The coloured centre of a toy truck's wheel is also its bearing.
- Datum: the axle line and the tyre's middle plane; outboard is positive.
- Axle stub, fixed and of plastic: 10.0 mm across from its end at +2.9 mm to a shoulder at −0.1 mm. Inboard of that it is 12.0 mm, growing to 12.2 mm at its root. Ribs at its root end at −9.6 mm.
- A child's screw with a 12 mm flange seats hard on the stub's end. The wheel must still spin.
- Tyre, of polypropylene: a 28.0 mm bore from +5.6 to +9.8 mm, and a ledge with a 25.4 mm opening from +4.2 to +5.6 mm. The tyre goes on for good, without glue.
- Loads: 88 N radially; a 67 N pull outward.
- Dry, no grease. 400,000 a year.

The screw stops on the stub, so the wheel spins if the hub is shorter than the space it has. The hub's outer face is at +2.6 mm and its inner step at +0.2 mm. That leaves 0.3 mm at the flange and 0.3 mm at the shoulder, 0.6 mm of float in all.

The bore is 10.4 mm on the thin part of the stub and 12.4 mm or more on the thick part. The hub reaches in to −9.3 mm, so it bears over nearly 12 mm of length and the wheel doesn't wobble much.

From the hub a dish rises to a flange, 27.9 mm across, that sits on the tyre's ledge. Two hooks, 6 mm wide, snap 0.4 mm behind the ledge. They are too short to bend so far alone; the softer tyre gives most of it. They only keep the pair together; an outward pull presses the ledge against the flange.

Nine dummy nuts dress the front. The rim is ABS, stiff enough for short hooks and moulded in colour. Two slides form the grooves over the barbs.

The part in CadQuery (millimetres):

```python
"""Rim. A dish with a ring of dummy nuts, on a hub that runs on the chassis's stub."""

import cadquery as cq

WALL = 1.4
DRAFT = 1
FAR = 70  # reach of a cut that goes right through
BORE_R, RIM_TOP = 14, 8.6
RIM_R = BORE_R - 0.05
RIM_SEAT = 5.6
LEDGE_R = 12.7
RIM_BARB, RIM_HOOK_T, RIM_HOOK_HALF, RIM_HOOK_END = 0.4, 1.1, 3, 2.4  # two hooks of the rim snap behind the tyre's ledge
RIM_CATCH = RIM_SEAT - WALL - 0.2  # the barbs' faces, with room past the ledge to spring out
RING_R, RING_Z, DISH_R, DISH_Z = 12.5, 7, 8, 2.6
NUTS, NUT_CIRCLE_R, NUT_D, NUT_H = 9, 10.8, 2, 1.2
HUB_BORE = 10.4
HUB_END = -9.3
STUB_STEP, HUB_STEP_Z, HUB_D = 2, 0.2, 15  # inboard of its shoulder the stub is thicker by this step


def outline(corners):
    """A sketch through corners (u, v) or (u, v, radius)."""
    points = [corner[:2] for corner in corners]
    sketch = cq.Sketch().polygon(points + points[:1])
    for u, v, *radius in corners:
        if radius:
            sketch = sketch.reset().vertices(cq.selectors.NearestToPointSelector((u, v, 0))).fillet(radius[0])
    return sketch.reset()


def turned(corners):
    """A profile (radius, z), revolved about z."""
    return cq.Workplane("XZ").placeSketch(outline(corners)).revolve(360, (0, 0, 0), (0, 1, 0))


bore, wide, hub, step = HUB_BORE / 2, (HUB_BORE + STUB_STEP) / 2, HUB_D / 2, HUB_STEP_Z
face = [(bore, DISH_Z), (DISH_R - 0.2, DISH_Z, 0.6), (DISH_R, RING_Z, 0.6), (RING_R - 0.2, RING_Z), (RING_R, RIM_TOP, 0.5), (RIM_R, RIM_TOP)]
back = [(RIM_R, RIM_SEAT + 0.5), (RIM_R - 0.4, RIM_SEAT), (DISH_R + WALL, RIM_SEAT), (DISH_R + WALL - 0.2, DISH_Z - WALL, 1.5),
        (hub + 0.12, DISH_Z - WALL), (hub, HUB_END), (wide + 0.35, HUB_END), (wide + 0.1, HUB_END + 0.3), (wide, step), (bore + 0.3, step), (bore, step + 0.3)]
shank, catch = LEDGE_R - 0.05, RIM_CATCH
hook = [(shank - RIM_HOOK_T - 0.1, RIM_SEAT), (shank, RIM_SEAT), (shank, catch), (LEDGE_R + RIM_BARB, catch), (LEDGE_R + RIM_BARB, catch - 0.3), (shank - 0.2, RIM_HOOK_END), (shank - RIM_HOOK_T, RIM_HOOK_END)]

hook_width = (
    cq.Workplane(cq.Plane(origin=(0, 0, RIM_SEAT), xDir=(1, 0, 0), normal=(0, 0, -1)))
    .rect(2 * RIM_HOOK_HALF, 2 * FAR)
    .extrude(RIM_SEAT, taper=DRAFT)
)
hooks = turned(hook).intersect(hook_width)

nut = turned([(0, RING_Z), (NUT_D / 2, RING_Z), (NUT_D / 2 - 0.05, RING_Z + NUT_H, 0.8), (0, RING_Z + NUT_H)]).val()
nuts = cq.Workplane("XY").polarArray(NUT_CIRCLE_R, 0, 360, NUTS).eachpoint(lambda loc: nut.moved(loc))

result = turned(face + back).union(hooks).union(nuts)
```
